Where a charger's post meets the ground, this cover hides the base plate and its four anchors.
- Datum: the middle of the base plate, at ground level; x right, y back, z up.
- The plate is 420 x 320 mm and 6 thick.
- The post is 185 wide and 120 deep with 5 mm corners, centred at y 70. It is 1,100 mm high and already welded on, so the cover comes down over its top.
- Braces round the post reach up to z 38.5 and can carry the cover.
- Two tabs with M5 threads have their rear faces at y 168.5, at x ±130, with the screws at z 24.
- A panel on the post's back starts at z 41 and must stay removable.
- It stands in rain and puddles, in view of every driver. 2,000 a year.

The cover is a shallow tray turned upside down, folded from one piece of 1.5 mm sheet: 442 x 340 mm and 40 high. It clears the plate by 9.5 mm at the sides and 8.5 mm at front and back, where the rear skirt meets the screw tabs.

Its top rests on the braces and ends 1 mm under the post's rear panel, which can thus come off alone. The opening for the post is 186.5 x 121.5 mm. That is 0.75 mm of play a side, enough to slide down 1,100 mm of post and little enough to look closed.

The front and back skirts run the full width and lap the ends of the side skirts. The seams below the bends can't be seen from the front and need no welding. What does show is the bend relief, an open notch of 3 mm at each top corner. The two at the front must be filled with weld and dressed flush, and the bared steel given a zinc primer before the powder coat.

The skirts reach the ground and stand in water, so the steel is galvanised under its powder coat. Two 6 mm holes in the rear skirt take the screws, out of the driver's sight.

The part in FreeCAD (millimetres):

```python
"""Base cover."""

import FreeCAD as App
import Part
from FreeCAD import Vector

SHEET = 1.5
BOX_D = 200
BASE_W, BASE_H = 442, 40
BASE_D, BASE_Y = 340, 215
TAB_XS = (-130, 130)
TAB_SCREW_Z = 24
POST_W, POST_R = 185, 5
POST_D = 120
HANGER_D = 25
POST_Y = BOX_D + HANGER_D


def block(width, depth, height, x=0, y=0, z=0):
    """A box centred on (x, y), standing on z."""
    return Part.makeBox(width, depth, height, Vector(x - width / 2, y - depth / 2, z))


def arched(width, depth, height, radius):
    """A block along y with its two long top edges rounded."""
    solid = block(width, depth, height)
    edges = [
        e for e in solid.Edges
        if abs(e.CenterOfMass.z - height) < 1e-4
        and abs(abs(e.CenterOfMass.x) - width / 2) < 1e-4
    ]
    return solid.makeFillet(radius, edges)


def bent(width, depth):
    """A strip along y, folded down at both sides; the inside radius is one thickness."""
    outside = arched(width, depth, BASE_H, 2 * SHEET)
    inside = arched(width - 2 * SHEET, depth, BASE_H - SHEET, SHEET)
    return outside.cut(inside)


x, y, corner = (BASE_W - SHEET) / 2, (BASE_D - SHEET) / 2, 2 * SHEET

across = bent(BASE_W, BASE_D - 2 * corner)
along = bent(BASE_D, BASE_W - 2 * corner)
along.rotate(Vector(0, 0, 0), Vector(0, 0, 1), 90)

skirts = []
for side in (-1, 1):
    # front and back skirts lap the corners
    skirts.append(block(BASE_W, SHEET, BASE_H - corner, y=side * y))
    skirts.append(block(SHEET, BASE_D - 2 * SHEET - 0.5, BASE_H - corner, x=side * x))
cover = across.multiFuse([along] + skirts).removeSplitter()

opening = block(POST_W + 1.5, POST_D + 1.5, 3 * SHEET,
                y=POST_Y + POST_D / 2 - BASE_Y, z=BASE_H - 2 * SHEET)
uprights = [e for e in opening.Edges if e.BoundBox.ZLength > SHEET]
cover = cover.cut(opening.makeFillet(POST_R, uprights))

for tab_x in TAB_XS:
    hole = Part.makeCylinder(3, 3 * SHEET, Vector(tab_x, BASE_D / 2 - 2 * SHEET, TAB_SCREW_Z), Vector(0, 1, 0))
    cover = cover.cut(hole)

result = cover.removeSplitter()
Part.show(result)
```
